This plate closes the front of an iron vane pump and carries a two-chamber cover. The rotor runs 0.15 mm behind it; up to 0.9 bar acts over the 120 mm bore, centred 8 mm below the shaft.

Round the bore's centre, anticlockwise from the top: M6 screws into the cylinder at radius 69 mm (53°, 141°, 233°, 323°); 6 mm dowels, same radius (63°, 216°), which stand 8 mm out of the cylinder; galleries, radius 66 to 82 mm: suction 87° to 134°, exhaust 267° to 314°. From the shaft axis: inlet passage 20 mm wide at (−40, 57); chamber cover, 192 × 150 mm, held by M6 screws at (−85, ±68) and (89, ±64). Its rubber gasket, 2.3 wide and 2.5 mm high, follows a 182 × 140 mm loop, its corners 33 mm in radius, and the line x = 0. A filter 76 mm across stands at (−47, −27). The plate must leave its dowels without prising; 3,000 a year.

The rear face is a running wall, so flatness comes first: a cast iron plate, 14 mm thick and ground on that side. Under the gasket groove 12.1 mm remain. As a plain disc over the bore, that bends less than 0.01 mm at 0.9 bar, against a gap of 0.15 mm, at about 3 MPa.

The suction hole is 28 mm wide, at radius 61.5 mm and 115°. It overlaps both the gallery and the edge of the bore, so cells also fill from their ends, and it stays within the filter's outline. Inlet and exhaust holes are 20 mm.

The gasket lies in a groove 3.2 × 1.9 mm. The covers meet metal on metal and squeeze it by 24%. Screw heads sink 7 mm, 1 mm below the face, to leave the chambers and filter clear. The dowel holes are a slip fit, and two M6 threads at radius 69 mm jack the plate off.

CAD program (CadQuery, mm):

```python
"""End cover."""

import math
import cadquery as cq

OFFSET = 8
END_COVER_T = 14
GALLERY_R = 74
INLET_AT = (-40, 57)
PASSAGE_D = 20
SUCTION_D = 28
COVER_COUNTERBORE = 7
DOWEL_D = 6
SLIP_HOLE = (DOWEL_D + 0.03, 9, 5.8, 10)
COVER_SIZE = (192, 150)
COVER_CORNER = 8
TUB_SIZE = (184, 142)
TUB_CORNER = 34
COVER_SCREWS = [(x, way * y) for x, y in ((-85, 68), (89, 64)) for way in (-1, 1)]  # the cover fits one way only
GASKET_GROOVE_W = 3.2
GASKET_GROOVE = 1.9
GASKET_LINE, GASKET_CORNER = [size - 2 for size in TUB_SIZE], TUB_CORNER - 1


def about_bore(radius, angle):
    """A place round the bore's centre, so many degrees past the sealing line in the direction of rotation."""
    return -radius * math.sin(math.radians(angle)), radius * math.cos(math.radians(angle)) - OFFSET


END_SCREWS = [about_bore(69, a) for a in (53, 141, 233, 323)]
DOWELS = [about_bore(69, a) for a in (63, 216)]  # not opposite, so that the plate fits one way only
JACKING_HOLES = [about_bore(69, a) for a in (83, 263)]
SUCTION_AT, EXHAUST_AT = about_bore(61.5, 115), about_bore(GALLERY_R, 296)


def drilled(d, depth, core, core_depth):
    """A blind hole up from z = 0 with its drill point, and the core hole beyond it."""
    tip = core_depth + core / 2 * math.tan(math.radians(20))
    return (
        cq.Workplane("XZ")
        .polyline([(0, 0), (d / 2, 0), (d / 2, depth), (core / 2, depth), (core / 2, core_depth), (0, tip)])
        .close()
        .revolve(360, (0, 0, 0), (0, 1, 0))
    )


def end_cover_casting():
    outline = cq.Sketch().rect(*COVER_SIZE).vertices().fillet(COVER_CORNER)
    half = (
        cq.Workplane("XY", origin=(0, 0, END_COVER_T / 2))
        .placeSketch(outline)
        .extrude(END_COVER_T / 2, taper=1.5)
    )
    return half.union(half.mirror("XY", (0, 0, END_COVER_T / 2)))


def gasket_band(width, depth):
    """Round both chambers and along the wall between them."""
    outer = (
        cq.Workplane("XY")
        .rect(*[size + width for size in GASKET_LINE])
        .extrude(depth)
        .edges("|Z")
        .fillet(GASKET_CORNER + width / 2)
    )
    inner = (
        cq.Workplane("XY")
        .rect(*[size - width for size in GASKET_LINE])
        .extrude(depth)
        .edges("|Z")
        .fillet(GASKET_CORNER - width / 2)
    )
    wall = cq.Workplane("XY").rect(width, GASKET_LINE[1]).extrude(depth)
    return outer.cut(inner).union(wall)


cover = (
    end_cover_casting()
    .faces(">Z")
    .workplane(origin=(0, 0, 0))
    .pushPoints([INLET_AT, EXHAUST_AT])
    .hole(PASSAGE_D)
    .pushPoints([SUCTION_AT])
    .hole(SUCTION_D)
    .pushPoints(COVER_SCREWS + JACKING_HOLES)
    .hole(6)
    .pushPoints(END_SCREWS)
    .cboreHole(6.6, 11, COVER_COUNTERBORE)
)
for x, y in DOWELS:
    cover = cover.cut(drilled(*SLIP_HOLE).translate((x, y, 0)))
cover = cover.cut(gasket_band(GASKET_GROOVE_W, GASKET_GROOVE).translate((0, 0, END_COVER_T - GASKET_GROOVE)))

result = cover
```
